Two of these stand 39 mm apart on the block of a gas flow controller and carry its circuit board, so that a hand pushing or pulling the plug on the board's top edge with 80 N doesn't load the flow sensor between them. From the part's axis on the block's top, M3 threads lie 8.5 mm to the front and to the rear, the board's rear face stands 6.4 mm to the front with M2.5 screw holes at 25 and 70 mm height, and the force acts in the board's mid-plane, 7.2 mm to the front. Sensor and valve leave 3.5 mm on one side of the axis and 4.3 mm on the other, at the piece beyond the sensor the cover's end wall leans in to 3.3 mm from the axis at the top, the cover's walls stand 11.8 mm to front and rear and its ceiling at 84.6 mm, where an M3 screw on the axis of one of the two holds it down; the yearly need is 6,000.

Everything this part holds lies in one plane across the block, so a flat outline does the job. It is laser-cut from 6 mm aluminium plate, which leaves 0.5 mm to the valve, 0.3 mm to the cover's end wall and 1.5 mm of metal on each side of an M3 thread in its edge. The sole is then milled square.

I size for 100 N, about 50 N on each. The stem is 8.8 mm deep with its middle 8.2 mm behind the board's, so it bends under 50 x 8.2 / 77 = 5 MPa. The toe is 5 mm high. On a pull the front screw takes 46 N at 5.1 mm from the stem, or 46 x 5.1 / 25 = 9 MPa.

Two lugs reach forward to the board. They end 2.1 mm short of the front screw's axis, so a 2.5 mm key passes straight down. The top is at 84.55 mm, just under the ceiling, so the cover's rim lands on the block first. Both pieces get the cover's M3 thread, and one part serves both places.

The model, in FreeCAD:

```python
"""Pillar."""

from math import radians, tan

import FreeCAD as App
import Part
from FreeCAD import Vector

PITCH = {2.5: 0.45, 3: 0.5, 4: 0.7, 5: 0.5, 6: 1}  # metric threads; the M5 is fine
CLEAR = {2.5: 2.7, 3: 3.4}  # clearance holes
SCREW_M = 3
SLIP = 0.05  # gap between the top and the cover's ceiling
FOOT_W = 23
COVER_H = 87
WALL = 2.4
BOARD_Y = -7.2
BOARD_T = 1.6
PILLAR_T = 6
PILLAR_FRONT = -3.4
PILLAR_BACK = 5.4
PILLAR_THREAD = 7.5
TOE_H, TOE_SCREWS = 5, [(0, -8.5), (0, 8.5)]
BOARD_M, BOARD_THREAD, LUGS = 2.5, 7.5, (25, 70)
PILLAR_L = COVER_H - WALL - SLIP  # the cover's rim lands on the block first


def point_length(d):
    return d / 2 / tan(radians(59))


def drilled(d, depth, start, direction):
    """A blind hole from start along direction, ending in the drill's point."""
    hole = Part.makeCylinder(d / 2, depth, start, direction)
    point = Part.makeCone(d / 2, 0, point_length(d), start + direction * depth, direction)
    return hole.fuse(point)


def core_depth(m, depth):
    return depth + 3 * PITCH[m]


def tapped(m, depth, start, direction):
    core = drilled(m - PITCH[m], core_depth(m, depth), start, direction)
    return core.fuse(Part.makeCylinder(m / 2, depth, start, direction))


lug_y = BOARD_Y + BOARD_T / 2
outline = [
    (-FOOT_W / 2, 0),
    (FOOT_W / 2, 0),
    (FOOT_W / 2, TOE_H),
    (PILLAR_BACK, TOE_H),
    (PILLAR_BACK, PILLAR_L - WALL),
    (PILLAR_BACK - WALL, PILLAR_L),
    (PILLAR_FRONT, PILLAR_L),
]
for z in reversed(LUGS):
    outline += [
        (PILLAR_FRONT, z + PILLAR_T / 2),
        (lug_y, z + PILLAR_T / 2),
        (lug_y, z - PILLAR_T / 2),
        (PILLAR_FRONT, z - PILLAR_T / 2),
    ]
outline += [(PILLAR_FRONT, TOE_H), (-FOOT_W / 2, TOE_H)]

points = [Vector(-PILLAR_T / 2, y, z) for y, z in outline]
profile = Part.Face(Part.makePolygon(points + points[:1]))
pillar = profile.extrude(Vector(PILLAR_T, 0, 0))

for x, y in TOE_SCREWS:
    pillar = pillar.cut(Part.makeCylinder(CLEAR[SCREW_M] / 2, TOE_H + 2, Vector(x, y, -1)))
for z in LUGS:
    pillar = pillar.cut(tapped(BOARD_M, BOARD_THREAD, Vector(0, lug_y, z), Vector(0, 1, 0)))
pillar = pillar.cut(tapped(SCREW_M, PILLAR_THREAD, Vector(0, 0, PILLAR_L), Vector(0, 0, -1)))

result = pillar
Part.show(result)
```
